A drone's spray lance tilts in a channel that hangs between two upright side plates, one on each side. Design the plate. Sizes are in mm from the tilt pivot, forward and up.

- Two 20 mm cross bars of the landing gear carry it, 60 up, 133 ahead and 133 behind. It must slide along them until both plates touch the channel.
- An M5 tie bolt passes 17 inside each bar, at the same height. Between the plates it runs through a clamp on the bar, 74 long, which is also the channel's width.
- The pivot is an M6 screw.
- An M6 clamping knob in the channel, 95 ahead of the pivot, locks the tilt. It moves from 2° above level to 7° below, and the plate ends its travel.
- The hose loads each plate with 15 N m about the pivot.
- Spray and detergent; low mass.
- 2,000 a year.

All the interfaces lie in one plane, so this is a flat plate: 3 mm 6061-T6, laser-cut and anodised. One shape serves both sides of the lance.

Its outline is a shallow U. Two horns rise to the bars, and a low beam joins them past the pivot. The bar holes are 20.3 mm, which lets the plate slide until the tie bolts, in 5.5 mm holes, draw both plates onto the channel.

The knob runs in an arc slot, 6.3 mm wide at 95 mm radius, whose ends are the tilt stops. Its friction has to hold 15.1 N m / 0.095 m = 159 N. If it slipped against a stop, the stud would bear on 6 x 3 mm with about 9 MPa.

On either side of the pivot the beam does little, so two windows of 58 x 20 mm take out about 17 g. The pivot hole is drilled to 6.1 mm, because play there would show at the nozzle.

CAD program (build123d, mm):

```python
"""Hanger plate. The origin is the tilt pivot; X points backward and Y up."""

from math import copysign, radians, tan
from build123d import *

DRAFT = 1
CLEAR = {3: 3.4, 4: 4.5, 5: 5.5, 6: 6.6}  # clearance holes, ISO 273
SIDES = (1, -1)
LEG_Y = 133
BAR_Z = 160
LANCE_Z, LANCE_PITCH = 100, (-2, 7)
LOCK_R, LOCK_SLOT_W, PIVOT_HOLE_D = 95, 6.3, 6.1
HANGER_T, HANGER_R, HANGER_BAR_D = 3, 10, 20.3
HANGER_WINDOW, HANGER_WINDOW_Y = (58, 20), 50
HANGER_OUTLINE = [(108, -24), (150, 50), (150, 77), (108, 77), (48, 22)]
BAR_UP = BAR_Z - LANCE_Z
TIE_BOLT_IN = 17


def both_sides(half):
    return [*half, *[(-x, y) for x, y in reversed(half) if x]]


def lean(length, angle=DRAFT):
    return length * tan(radians(angle))


def bosses(places, d, root, tip, draft=0, plane=Plane.XY, mode=Mode.ADD):
    """A round boss at each place, d across at its tip."""
    length, way = abs(tip - root), plane.z_dir * copysign(1, tip - root)
    feet = [Plane(plane.from_local_coords((x, y, root)), x_dir=plane.x_dir, z_dir=way) for x, y in places]
    add([Solid.make_cone(d / 2 + lean(length, draft), d / 2, length, foot) if draft else Solid.make_cylinder(d / 2, length, foot) for foot in feet], mode=mode)


def holes(places, d, root, tip, draft=0, plane=Plane.XY):
    bosses(places, d, root, tip, draft, plane, Mode.SUBTRACT)


MIDDLE = [(0, 0)]
HANGER_BARS = [(s * LEG_Y, BAR_UP) for s in SIDES]
TIE_BOLTS = [(s * (LEG_Y - TIE_BOLT_IN), BAR_UP) for s in SIDES]

with BuildPart() as part:
    with BuildSketch() as plate:
        Polygon(*both_sides(HANGER_OUTLINE), align=None)
        fillet(plate.vertices(), HANGER_R)
        SlotArc(CenterArc((0, 0), LOCK_R, 180 + LANCE_PITCH[0], LANCE_PITCH[1] - LANCE_PITCH[0], mode=Mode.PRIVATE), LOCK_SLOT_W, mode=Mode.SUBTRACT)
        with Locations([(s * HANGER_WINDOW_Y, 0) for s in SIDES]):
            SlotOverall(*HANGER_WINDOW, mode=Mode.SUBTRACT)
    extrude(amount=HANGER_T)
    holes(HANGER_BARS, HANGER_BAR_D, 0, HANGER_T)
    holes(TIE_BOLTS, CLEAR[5], 0, HANGER_T)
    holes(MIDDLE, PIVOT_HOLE_D, 0, HANGER_T)

result = part.part
```
